A round plate at the foot of the robot's lamp column carries six tubes and their guard rods. It needs a seat on the mast, for 100 robots a year.

Datum: the mast's axis and the plate's underside. The mast is aluminium tube, 80 mm outside with a 3 mm wall. The plate is 3 mm thick with an 81 mm bore, and has 4.5 mm holes on a radius of 49 mm, at 45° to the robot's length. Lamp wires pass through it from a radius of 73 mm outward. The mast can be drilled left and right before anything is joined to it.

A person leaning on a guard rod puts 75 N sideways into the plate. The plate must come square to the mast and at the right height without a jig.

Height and angle have to come from the parts themselves. I give each piece a square tongue, 6 x 6 mm, that sits in an 8.7 mm hole in the mast, centred 3 mm below the plate. A full ring with inward tongues couldn't be slid on, so it is split into halves with a 1 mm gap between them.

The tongues don't make the collar square to the mast. Each can turn in its round hole, and the bore then lets its half tip by almost 3° front to rear, which is 1.7 mm at the screws. So I have the welder set each half at 90° to the mast with a try square before tacking it, at both its ends and over the tongue. That takes no jig.

The halves are laser-cut from 6 mm aluminium and TIG-welded to the mast, which is of the same alloy. The weld goes underneath only: the plate's bore clears the mast by 0.5 mm, so a bead on top would hold the plate off its seat. The bore is 80.4 mm, a close fit for the weld. Each half has two M4 threads on the 49 mm radius, tapped after welding. Six millimetres gives 1.5 diameters of thread. The outside is 110 mm: 4 mm of metal beyond the threads, and well clear of the lamp wires.

The model, in FreeCAD:

```python
"""Mast collar. Half a ring. Its square tongue sits in a hole of the mast, which sets its height and its angle round the mast for welding.
It can still tip, so it is set at 90° to the mast with a try square before it is tacked.

The origin is on the mast's axis, at the collar's underside. The plate lies on top, at z = 6.
"""

import math
import FreeCAD as App
import Part
from FreeCAD import Vector


def sin(degrees):
    return math.sin(math.radians(degrees))


def cos(degrees):
    return math.cos(math.radians(degrees))


def ring(radius, count, start=0):
    return [(radius * cos(start + 360 * k / count), radius * sin(start + 360 * k / count)) for k in range(count)]


MAST_D = 80
MAST_WALL = 3
MAST_COLLAR = (110, 6)
COLLAR_SPLIT = 1
COLLAR_SCREWS = ring(49, 4, 45)


def half_flange(outside, t, bore, screws, hole):
    x = COLLAR_SPLIT / 2
    ro, ri = outside / 2, bore / 2
    yo, yi = math.sqrt(ro**2 - x**2), math.sqrt(ri**2 - x**2)
    profile = Part.Wire([
        Part.Arc(Vector(x, -yo, 0), Vector(ro, 0, 0), Vector(x, yo, 0)).toShape(),
        Part.LineSegment(Vector(x, yo, 0), Vector(x, yi, 0)).toShape(),
        Part.Arc(Vector(x, yi, 0), Vector(ri, 0, 0), Vector(x, -yi, 0)).toShape(),
        Part.LineSegment(Vector(x, -yi, 0), Vector(x, -yo, 0)).toShape(),
    ])
    flange = Part.Face(profile).extrude(Vector(0, 0, t))
    for sx, sy in screws:
        if sx > x:
            flange = flange.cut(Part.makeCylinder(hole / 2, t + 2, Vector(sx, sy, -1)))
    return flange


outside, t = MAST_COLLAR
collar = half_flange(outside, t, MAST_D + 0.4, COLLAR_SCREWS, 4)
tongue = Part.makeBox(t + MAST_WALL, t, t, Vector(MAST_D / 2 - MAST_WALL, -t / 2, 0))
collar = collar.fuse(tongue).removeSplitter()

result = collar
Part.show(result)
```
